Each end of a drive rod that moves a robot's forearm sits in a fork, where this pin carries the rod's roller bearing. All positions count from the fork's middle. The bearing has a 50 mm bore and is 40 mm wide, and its inner ring's rim is 62 mm across. Each ear reaches from 38 to 88 mm and has a 70 mm bore, with a recess outside it 80 mm across and 12 mm deep. A 5 mm cover closes each recess flush. In the far ear slides a sleeve with a 50 mm bore, whose floor stands at 48 mm; one M16 screw through that floor must draw sleeve, ring and pin together. The rod loads the pin with up to 64 kN either way, and with about 170 kN once in a crash. Two go into each robot, 1,000 a year.

With the reactions at the middles of the ears' 70 mm bores, 57 mm out, and the load spread over the ring's width, 64 kN bends the pin with 32 kN × 47 mm = 1.5 kNm. In a 50 mm section that is 123 MPa, and about 325 MPa in the crash. Quenched and tempered 42CrMo4 bears both. The pin is turned from bar and its seats are ground.

The diameters fall toward the tip, so the pin goes in from one side. A 78 mm head, 6 mm thick, stops on the recess floor and leaves 1 mm under the cover. Next come a 70.05 mm press seat for the near ear, a 60 mm shoulder that stays inside the ring's rim, and a 50.02 mm seat for the ring. The last 26 mm are 49.95 mm, so that the sleeve slides over them.

The tip ends at 46 mm, 2 mm short of the sleeve's floor. The M16 therefore clamps the ring and never bottoms on the pin. Its thread is 30 mm deep.

The part in CadQuery (millimetres):

```python
"""Rod pin."""

import cadquery as cq

CLEVIS_IN = 38
CLEVIS_OUT = 88
ROLLER_WIDE = 40
PITCH = {16: 2}
SLIP = 0.05
TIGHT = 0.05
SEAT = 0.02
PIN_D = 70
PIN_HEAD = 80
PIN_RECESS = 12


def end_hole(z, d, depth):
    """A tapped hole that goes up from z, with its drill point."""
    pitch = PITCH[d]
    drill = d - pitch
    full = depth + 2 * pitch
    return (
        cq.Workplane("XZ")
        .polyline([
            (0, z),
            (d / 2, z),
            (d / 2, z + depth),
            (drill / 2, z + depth),
            (drill / 2, z + full),
            (0, z + full + 0.3 * drill),
        ])
        .close()
        .revolve(360, (0, 0), (0, 1))
    )


def fork_pin(bearing, ear_in, ear_out, chamfer=1):
    """Pressed into the near ear, on +Z from the fork's middle; a screw in its tip, on -Z, clamps the bearing's inner ring against its shoulder."""
    head, tip = ear_out - PIN_RECESS, 42 - ear_out
    top = head + 6
    r_slip = (50 - SLIP) / 2
    r_seat = (50 + SEAT) / 2
    r_shoulder = 60 / 2
    r_ear = (PIN_D + TIGHT) / 2
    r_head = (PIN_HEAD - 2) / 2
    pin = (
        cq.Workplane("XZ")
        .polyline([
            (0, tip),
            (r_slip - chamfer, tip),
            (r_slip, tip + chamfer),
            (r_slip, -bearing),
            (r_seat, -bearing),
            (r_seat, bearing),
            (r_shoulder - chamfer, bearing),
            (r_shoulder, bearing + chamfer),
            (r_shoulder, ear_in),
            (r_ear - chamfer, ear_in),
            (r_ear, ear_in + chamfer),
            (r_ear, head),
            (r_head - chamfer, head),
            (r_head, head + chamfer),
            (r_head, top - chamfer),
            (r_head - chamfer, top),
            (0, top),
        ])
        .close()
        .revolve(360, (0, 0), (0, 1))
    )
    return pin.cut(end_hole(tip, 16, 30))


ROD_FORK = (ROLLER_WIDE / 2, CLEVIS_IN, CLEVIS_OUT)

result = fork_pin(*ROD_FORK)
```
